An underwater lamp needs a clear front that keeps out 30 bar and lets the light spread at least 60° to each side of its axis, in water.

Datum: the lamp body's front face, on its axis.
- Body: 38 mm in diameter, with a 16 mm recess for the LED.
- LED: its light comes from the axis at the datum face; its lens stands 2 mm proud and is 6 mm wide.
- Seal: an O-ring in the body's face, in a groove from 22.4 to 26.6 mm in diameter.
- Threads: four M2.5, 6.6 mm deep, on a 31.5 mm circle.
- In front comes a clamping ring 2 mm thick, 38 mm outside, with a 25 mm hole, held by screws 10 mm long, whose heads are 4.5 mm wide and 2.5 mm high.
- The LED takes 15 W; the lamp is cooled by water.
- 100 a year.

A flat pane cannot meet the spread. Light that leaves the air space bends toward the axis, and even a ray along the pane comes out at 49° in water. A dome centred on the LED lets every ray cross at right angles, unbent.

The hollow has a radius of 8 mm, which matches the 16 mm recess and clears the lens. The outside has a radius of 11.5 mm, so it passes the 25 mm hole of the clamping ring. The 3.5 mm wall is thick for such a radius, and its inner face is pressed hardest: 1.5 x 3 x 11.5³ / (11.5³ - 8³) = 6.8 MPa, low for acrylic.

Around it lies a flat flange, 38 mm in diameter and 3 mm thick, which covers the O-ring. With 3 mm the 10 mm screws reach 5 mm into their threads. The ring's edge then stands 5 mm forward at 12.5 mm radius and cuts the light off at 68°, and the four screw heads cut it at about 61°. Four 2.9 mm holes pass the screws.

It is turned from cast acrylic rod, hollowed with a ball mill, drilled and polished.

The part in CadQuery (millimetres):

```python
"""Lamp window."""

import math
import cadquery as cq

CLEAR = {2: 2.4, 2.5: 2.9, 3: 3.4, 4: 4.5, 5: 5.5, 6: 6.6}  # ISO 273 medium
polar = lambda r, angle: (r * math.cos(math.radians(angle)), r * math.sin(math.radians(angle)))
LAMP_HEAD_D = 38
LED_BORE = 16
WINDOW_T, WINDOW_R = 3, 11.5
LAMP_PCD = 31.5


def lamp_holes():
    return [polar(LAMP_PCD / 2, 45 + 90 * k) for k in range(4)]


def lamp_window_section():
    return (
        cq.Workplane("XZ")
        .moveTo(LED_BORE / 2, 0)
        .lineTo(LAMP_HEAD_D / 2, 0)
        .lineTo(LAMP_HEAD_D / 2, WINDOW_T)
        .lineTo(math.sqrt(WINDOW_R**2 - WINDOW_T**2), WINDOW_T)
        .threePointArc(polar(WINDOW_R, 45), (0, WINDOW_R))
        .lineTo(0, LED_BORE / 2)
        .threePointArc(polar(LED_BORE / 2, 45), (LED_BORE / 2, 0))
        .close()
    )


window = lamp_window_section().revolve(360, (0, 0, 0), (0, 1, 0))
holes = cq.Workplane("XY").pushPoints(lamp_holes()).circle(CLEAR[2.5] / 2).extrude(WINDOW_T)

result = window.cut(holes)
```
